The grip at the end of a valve's lever is pulled 4.5 mm against up to 28 N and then swung, often in gloves, and may see 200 N from any side. It is built round a bought brass M8 insert, a hexagon 11 mm across flats and 20 mm long with a 10 mm waist 4 mm wide at mid-length, whose mouth seats on the shoulder of a 9.9 mm steel rod. With the valve open the rod lies along the pipe, its axis 35 mm outside the flange's rim, and fingers have to pass between; 2,000 a year.

Fingers need something to pull on and room beside the pipe. A 31 mm ball gives a grip behind its widest part, and with its 32 mm band it stays 19 mm farther out than the flange's rim.

Phenolic is hard and stiff, and at 2,000 a year a press mould pays. It is pressed round the insert, so no glue or second thread is needed. The hexagon stops the insert turning, and phenolic filling its waist stops it pulling out.

The mould parts in the middle of a 5 mm band. Sixty small flutes run across the band, along the mould's pull, so they release freely, give gloves some hold and make the parting line hard to see.

The insert's mouth lies 2.3 mm inside the ball, at the bottom of a 10.2 mm recess. The rod enters this with 0.3 mm play, so its shoulder bears on brass and not on the brittle phenolic.

The model, in build123d:

```python
"""Ball knob."""

from build123d import *

BALL_D, BALL_FLAT = 31, 14.3
BAND_D, BAND_W, FLUTES, FLUTE_R = 32, 5, 60, 0.45
MOUTH_D = 10.2
INSERT_Z = 12
INSERT_L = 20
INSERT_AF = 11
WAIST_D, WAIST_W = 10, 4
ON_BASE = (Align.CENTER, Align.CENTER, Align.MIN)


def insert_outside():
    """A hexagon against turning, with a waist against pulling out; mouth on z = 0."""
    with BuildPart() as outside:
        with BuildSketch():
            RegularPolygon(INSERT_AF / 2, 6, major_radius=False)
        extrude(amount=-INSERT_L)
        with BuildSketch(Plane.XY.offset(-INSERT_L / 2)):
            Circle(INSERT_AF)
            Circle(WAIST_D / 2, mode=Mode.SUBTRACT)
        extrude(amount=WAIST_W / 2, both=True, mode=Mode.SUBTRACT)
    return outside.part


with BuildPart() as knob:
    Sphere(BALL_D / 2)
    split(bisect_by=Plane.XY.offset(BALL_FLAT), keep=Keep.BOTTOM)
    with BuildSketch():
        Circle(BAND_D / 2)
        with PolarLocations(BAND_D / 2, FLUTES):
            Circle(FLUTE_R, mode=Mode.SUBTRACT)
    extrude(amount=BAND_W / 2, both=True)
    with Locations((0, 0, INSERT_Z)):
        Cylinder(MOUTH_D / 2, BALL_D, align=ON_BASE, mode=Mode.SUBTRACT)
        add(insert_outside(), mode=Mode.SUBTRACT)

result = knob.part
```
